A stop button must stand on the lid of a back-worn electronics box, where the wearer can find it by feel and slap it. Measured from the button's axis, the 2 mm lid has four 3.4 mm holes at ±14.5 mm across and ±26.5 mm up, entered by M3 screws from inside that reach 6 mm beyond the lid, and a 12 mm wire hole on the axis. The lid ends 20 mm outboard of the axis, and nothing may overhang it. The button has a 16 mm thread, a 30 mm head and a 20 mm round nut, and its terminals reach 34 mm behind the outer face of its panel. Use is dry, and ten are needed a year.

The terminals set the height. At 50 mm over the lid they end 16 mm above it, which leaves the wires room to bend into their hole.

Ten a year suit a PLA print. It is built on the face that takes the button, so the hollow stays open upward. The base is 63 mm long to hold the screws, while the button's end needs only 47 mm. The slope between them steps out 8 mm in 9 mm of height, under 45° from upright, so it prints without support.

Walls are 2 mm. The width is 40 mm, flush with the lid's edge. Four 8 mm posts grow out of the sloping walls and hold M3 inserts in holes 7 mm deep, which the screws' 6 mm don't bottom. The button's hole is 16.2 mm, and the 43 x 36 mm room behind it lets the 20 mm nut be turned.

The model, in FreeCAD:

```python
"""Stop housing."""

import FreeCAD as App
import Part
from FreeCAD import Vector

REAR = Vector(1, 0, 0)
FRONT = Vector(-1, 0, 0)
OUT = Vector(0, 1, 0)
INSERT_LENGTH = {2.5: 4, 3: 4, 4: 6}
STOP_W = 40
STOP_BASE = 63
STOP_TOP = 47
STOP_STEP = (24, 33)
STOP_H = 50
STOP_WALL = 2
STOP_SCREWS = [(y, z) for y in (-14.5, 14.5) for z in (-26.5, 26.5)]


def on_x(x, points):
    return [Vector(x, y, z) for y, z in points]


def boss(points, way, d, height):
    return [Part.makeCylinder(d / 2, height, p, way) for p in points]


def bore(points, way, d, depth):
    """Holes in a face that looks along way."""
    return boss(points, -way, d, depth)


def insert_holes(points, way, d, beyond=2):
    return bore(points, way, d + 1, INSERT_LENGTH[d] + beyond)


def make_stop_housing():
    def profile(inset, y):
        half = [
            (0, STOP_BASE / 2 - inset),
            (STOP_STEP[0] - inset / 2, STOP_BASE / 2 - inset),
            (STOP_STEP[1] - inset / 2, STOP_TOP / 2 - inset),
            (STOP_H - inset, STOP_TOP / 2 - inset),
        ]
        corners = half + [(x, -z) for x, z in half[::-1]]
        points = [Vector(x, y, z) for x, z in corners]
        return Part.Face(Part.makePolygon(points + points[:1]))

    room = profile(STOP_WALL, STOP_WALL - STOP_W / 2).extrude(OUT * (STOP_W - 2 * STOP_WALL))
    room = room.cut(boss(on_x(0, STOP_SCREWS), REAR, 8, STOP_H))

    housing = profile(0, -STOP_W / 2).extrude(OUT * STOP_W)
    housing = housing.cut(room)
    housing = housing.cut(insert_holes(on_x(0, STOP_SCREWS), FRONT, 3, 3))
    housing = housing.cut(bore([Vector(STOP_H, 0, 0)], REAR, 16.2, STOP_WALL))
    return housing


result = make_stop_housing()
Part.show(result)
```
